A line of cyan light runs along a laser cutter's black side panel, and near the rear it turns up at a slant. Design the cover that spreads the light over this last stretch.

Zero is the point where the two lines of light cross. A row of slots, 12 mm high, runs level from 26 to 1934 mm forward. A second slot, 12 mm wide measured level, rises from 40 to 349 mm and leans forward 1 mm for every 2 mm of height. LED bars sit behind both. The cover lies on the outer face of the panel, and no screws may show. That face is flat from 57 mm below zero to 380 mm above. The previous cover ends 1960 mm forward. Behind the slant, a raised band starts 50 mm away, measured level.

It is wiped clean and sometimes knocked. 120 a year.

Two strips would leave a joint at the bend, just where light would leak and the eye goes. So the cover is one flat piece of 3 mm cyan acrylic, with a level leg and a slanted leg.

The level leg is 30 mm high and ends 1957 mm forward, 3 mm short of the previous cover. In 20 K of warming, each of the two covers, about 2 m long, grows 2.3 mm more than the steel behind it, half of that toward the joint, so the gap closes by 2.3 mm. Without it, they would push against each other and strain their tape. No slot lies behind the gap. The slanted leg is 34 mm wide measured level, which is 30.4 mm square to its edges, so both legs look equally wide. It ends 369 mm up, on the panel's flat. Either leg overlaps its slot by at least 9 mm on each side, which is the room for the adhesive tape that holds it.

Laser cutting suits an outline about 2 m long and 384 mm high at this volume: no tool, and no holes to start cracks. The inner corner of the bend has a radius of 5 mm, because a knock could start a crack in a sharp one. The raised band stays 33 mm away.

CAD program (CadQuery, mm):

```python
"""Rear diffuser, drawn in the machine's place: x out of the panel, y to the rear, z up. The brief's zero, on the panel's face, is at (1015, 4130, 166)."""

import cadquery as cq

ACRYLIC = 3
BLACK_X = 1015
LIGHT_Z = 166
LIGHT_W = 30
SLANT = 0.5
LIGHT_END = 4130
SLANT_TOP = 535
RIGHT_SEAM = 2170
WARM_GAP = 3  # to the previous cover, which ends at the seam; 20 K of warming closes 2.3 of it
BEND_R = 5  # in the inner corner, where a knock could start a crack


def around(middle, gap):
    return (middle - gap / 2, middle + gap / 2)


def slanted(y, z):
    """The point at height z on the slanted line that crosses the light at y."""
    return (y - SLANT * (z - LIGHT_Z), z)


def slant_strip(width, zs):
    return [slanted(LIGHT_END + e * width / 2, z) for e, z in ((-1, zs[0]), (1, zs[0]), (1, zs[1]), (-1, zs[1]))]


low, high = around(LIGHT_Z, LIGHT_W)
strip = slant_strip(LIGHT_W + 4, (low, SLANT_TOP))
bend = slanted(LIGHT_END - LIGHT_W / 2 - 2, high)

diffuser = (
    cq.Workplane("YZ", origin=(BLACK_X, 0, 0))
    .polyline([(RIGHT_SEAM + WARM_GAP, low), *strip[1:], bend, (RIGHT_SEAM + WARM_GAP, high)])
    .close()
    .extrude(ACRYLIC)
    .edges(cq.selectors.NearestToPointSelector((BLACK_X + ACRYLIC / 2, *bend)))
    .fillet(BEND_R)
)

result = diffuser
```
